A hand-lever cam, hardened and tempered to 280 to 320 HB, 12 mm thick and 13 mm in radius, slides on this part and pushes it back up to 0.6 mm against disc springs, up to 30 times a day, in grease. The part runs in a reamed 16 mm hole in a steel plate, which opens behind into a 21.5 mm bore, with a 0.5 mm chamfer on the hole's edge there; measured from that bore's floor, the cam's track starts 4.5 mm in front, and the springs' support washer (16 mm inside) lies 21.9 mm behind. The pack is 18.9 mm long when set, with discs of 20 mm outside and 10.2 mm inside that bear on their outer edge; it must push the part against the floor with 2.3 kN when the cam is slack, and it can reach 4.9 kN with the lever shut. Yearly need: 1,500.

The cam presses along a 12 mm line. With 4.9 kN on a 13 mm radius, the contact pressure is about 1,100 N/mm², and it slides. So I choose tool steel O1, hardened, with the cam face, post and stem ground.

It is a stepped round piece, turned from bar. The post is 15.95 mm, a running fit in the hole, and ends 4.5 mm in front of the floor. The flange is 21 mm wide, enough to cover the discs' outer edge, and 3 mm thick, which is what the spring pack leaves free. It also keeps the part captive.

The 10 mm stem guides the discs. At 20 mm it passes through the whole pack and ends inside the washer's bore. Both roots beside the flange have 0.5 mm radii against cracking in hardening, and the ends are chamfered.

The model, in CadQuery:

```python
"""Cam seat. z = 0 is the flange's rear face, 3 mm behind the bore's floor; z points toward the cam."""

from math import cos, radians
import cadquery as cq

EDGE = 0.5  # chamfer
TANG_T = 13
BODY_T = 27
MOUNT_T = TANG_T
PLATE_T, PLATE_GAP = 17, 2
AXIS_DEPTH = 7  # the cam's pin, under the front face of the plate that carries the lever
LEVER_LEAN = 15
LEVER_SHUT = 62
CAM_R = 13
CAM_THROW, PAST_CENTRE = 2, 5
DEAD_CENTRE = radians(LEVER_SHUT - PAST_CENTRE)
DISC_T = 1.1
DISC_FREE_CONE = 0.45
DISC_PACK, DISC_PACKS, DISC_PRELOAD = 4, 4, 0.12
SEAT_BORE_DEPTH = 6
SEAT_HOLE_D = 16
SEAT_POST_D, SEAT_FLANGE_D, SEAT_FLANGE_T, SEAT_STEM_D, SEAT_ROOT_R = SEAT_HOLE_D - 0.05, 21, 3, 10, 0.5
DISC_CONE = DISC_FREE_CONE - DISC_PRELOAD
PACK_H = DISC_PACK * DISC_T + DISC_CONE
STACK_H = DISC_PACKS * PACK_H
SEAT_STEM_L = round(STACK_H + 1)
MOUNT_FACE = BODY_T + MOUNT_T
PLATE_BACK = MOUNT_FACE + PLATE_GAP
PLATE_FACE = PLATE_BACK + PLATE_T
AXIS_Z = PLATE_FACE - AXIS_DEPTH
SEAT_Z = BODY_T + SEAT_BORE_DEPTH - SEAT_FLANGE_T
SEAT_T = AXIS_Z - CAM_R - CAM_THROW * cos(DEAD_CENTRE - radians(LEVER_LEAN)) - SEAT_Z

seat = (
    cq.Workplane("XY")
    .circle(SEAT_FLANGE_D / 2)
    .extrude(SEAT_FLANGE_T)
    .union(cq.Workplane("XY").circle(SEAT_POST_D / 2).extrude(SEAT_T))
    .union(cq.Workplane("XY").circle(SEAT_STEM_D / 2).extrude(-SEAT_STEM_L))
)

# roots of the stem and the post, where they meet the flange
seat = (
    seat.edges("%CIRCLE")
    .filter(lambda e: e.radius() < SEAT_HOLE_D / 2 and -EDGE < e.Center().z < SEAT_FLANGE_T + EDGE)
    .fillet(SEAT_ROOT_R)
)
seat = seat.faces("<Z or >Z").edges().chamfer(EDGE)

result = seat
```
